Sheets of this shape, welded into a stack, form the stator of an eight-pole servo motor that turns at up to 5000 rpm. We need 730,000 a year.

- Twelve coils, each wound on its own tooth by a needle: 63 turns of wire, 0.75 mm over the enamel. The needle needs a lane of 2.2 mm between coils.
- Slot insulation is 0.25 mm thick.
- The rotor is 50.8 mm across and needs 0.6 mm of air all round.
- The stack is shrunk into an aluminium seat of 88 H7 and must stay tight when the seat is near 100 °C.
- End insulators have a 1.6 mm peg on each tooth's centre line, 40.6 mm from the axis.
- A 4 mm pin in the seat, at the bottom, clocks the stack. Its tip stands 42.6 mm from the axis.
- Welds must not stand proud of the rim.

Eight poles at 5000 rpm mean 333 Hz, so eddy loss decides the sheet: M270-35A at 0.35 mm has half the eddy loss of 0.5 mm. The quantity pays for a progressive die, which punches bore and rim together so that they stay concentric.

The bore is 52 mm. Each tooth is 7.2 mm wide and gathers the flux of a 13.6 mm pitch, so a mean 0.8 T in the gap becomes 1.5 T in the iron. The slot mouth of 2.5 mm passes the needle. Behind the slots about 3.9 mm of yoke remains at the thinnest.

The rim is 88.16 mm, for 0.09 to 0.22 mm of interference once both tolerances are counted. Six small grooves in it take the weld seams below the surface, and a 4.1 mm groove at the bottom runs along the pin. Peg holes are 1.7 mm.

The model, in CadQuery:

```python
"""Stator lamination."""

from math import cos, radians, sin, sqrt
import cadquery as cq

stator_d, stator_bore = 88, 52
shrink_fit = 0.16  # the stack stays tight in its H7 seat when the motor is hot; the body goes on at 170 C
slots = 12
sheet_t = 0.35
slot_angle = 360 / slots
tooth_w, tooth_from, tooth_to, slot_mouth, tip_t = 7.2, 28, 39, 2.5, 0.9
peg_x, peg_d, weld_r = 40.6, 1.6, 0.8
guide_w, guide_floor = 4.1, 42.4  # the groove under the stack runs along a pin at the mouth of its seat


def polar(r, angle):
    return r * cos(radians(angle)), r * sin(radians(angle))


def swung(x, y, angle):
    c, s = polar(1, angle)
    return x * c - y * s, x * s + y * c


def with_left(right):
    return right + [(-x, *rest) for x, *rest in reversed(right)]


def with_lower(upper):
    return [(x, -y, *rest) for x, y, *rest in reversed(upper) if y] + upper


def outline(corners):
    """A sketch through corners (x, y), or (x, y, radius) where they are rounded."""
    points = [corner[:2] for corner in corners]
    sketch = cq.Sketch().polygon(points + points[:1])
    for x, y, radius in (corner for corner in corners if len(corner) == 3):
        sketch = sketch.reset().vertices(cq.selectors.NearestToPointSelector((x, y, 0))).fillet(radius)
    return sketch.reset()


tooth_angles = [slot_angle * k for k in range(slots)]
mouth_x = sqrt(stator_bore ** 2 - slot_mouth ** 2) / 2
slot_lip = (mouth_x + tip_t, slot_mouth / 2)
slot_root = swung(tooth_from, -tooth_w / 2, slot_angle / 2)
slot_wall = with_lower([(tooth_to / cos(radians(slot_angle / 2)), 0, 6), (*swung(tooth_to, -tooth_w / 2, slot_angle / 2), 0.6),
                        (*slot_root, 1), slot_lip])
slot_corners = [(mouth_x - 1, -slot_mouth / 2), *slot_wall, (mouth_x - 1, slot_mouth / 2)]
peg_hole = peg_d + 0.1
weld_grooves = [polar(stator_d / 2, a) for a in tooth_angles[::2]]
guide_groove = with_left([(guide_w / 2, -stator_d / 2 - 0.8, 0.3), (guide_w / 2, -guide_floor, 0.3)])

lamination = (
    cq.Workplane("XY")
    .circle((stator_d + shrink_fit) / 2)
    .circle(stator_bore / 2)
    .polarArray(peg_x, 0, 360, slots)
    .circle(peg_hole / 2)
    .extrude(sheet_t)
)

slot = cq.Workplane("XY").placeSketch(outline(slot_corners)).extrude(sheet_t)
for angle in tooth_angles:
    lamination = lamination.cut(slot.rotate((0, 0, 0), (0, 0, 1), angle + slot_angle / 2))

lamination = lamination.cut(cq.Workplane("XY").pushPoints(weld_grooves).circle(weld_r).extrude(sheet_t))
lamination = lamination.cut(cq.Workplane("XY").placeSketch(outline(guide_groove)).extrude(sheet_t))

result = lamination
```
